A steel column under a robot arm has a hand hole in its front, and this part closes it. It comes off only for service, with a hex key.

- Hand hole: 40 mm wide and 86 mm high, corners rounded to 5 mm, in a flat wall 4 mm thick.
- Four M3 threads in that wall, 36 mm apart across and 106 mm apart in height, centred on the hole.
- The wall stays flat to 33 mm from the hole's centre on one side, where the column's rounded corner begins.
- The column's top plate is welded to that wall, flush with its outside. The joint runs across 62 mm above the hole's centre.
- Loads: a knee or a carton knocking against it.
- Indoors, beside a conveyor, 0 to 50 °C. People brush past, so edges must not cut.
- 1,000 a year.

A flat plate is enough, so I laser cut it from 1.5 mm DC01 sheet: no tool to pay for, and stiff enough across a 40 mm opening. Tumbling takes off the burrs, and powder coating protects the steel.

It is 66 mm wide and 120 mm high. The width overlaps the hole by 13 mm on each side and ends just where the column's corner begins to curve, so the plate lies flat. In height it overlaps by 17 mm, which leaves 7 mm from each screw's centre to the edge. Its top edge ends 2 mm below the joint of the column's top plate, and a weld bead reaches lower than that. So the weld must be ground flush across the cover's width before the column is painted, or the plate will sit on the bead. The four holes are 3.4 mm, loose enough for the screws to find threads tapped in sheet metal. The corners are rounded to 2 mm.

The part in FreeCAD (millimetres):

```python
"""Column cover."""

import FreeCAD as App
import Part
from FreeCAD import Vector

CLEARANCE = {2: 2.4, 2.5: 2.9, 3: 3.4, 4: 4.5, 5: 5.5, 6: 6.6, 8: 9, 10: 11}
PLATE = 1.5
COVER_WIDTH = 66
COVER_HEIGHT = 120
COVER_SCREWS = (36, 106)


def flat_piece(outline, thickness):
    return outline.extrude(Vector(0, 0, thickness))


def column_cover():
    plate = Part.makeBox(COVER_WIDTH, COVER_HEIGHT, PLATE, Vector(-COVER_WIDTH / 2, -COVER_HEIGHT / 2, 0))
    corners = [e for e in plate.Edges if abs(e.Vertexes[0].Z - e.Vertexes[1].Z) > PLATE / 2]
    plate = plate.makeFillet(2, corners)
    outline = [f for f in plate.Faces if f.BoundBox.ZMax < PLATE / 2][0]
    screws = [
        Part.Face(Part.Wire(Part.Circle(Vector(x, y, 0), Vector(0, 0, 1), CLEARANCE[3] / 2).toShape()))
        for x in (-COVER_SCREWS[0] / 2, COVER_SCREWS[0] / 2)
        for y in (-COVER_SCREWS[1] / 2, COVER_SCREWS[1] / 2)
    ]
    return outline.cut(screws), PLATE


result = flat_piece(*column_cover()).Solids[0]
Part.show(result)
```
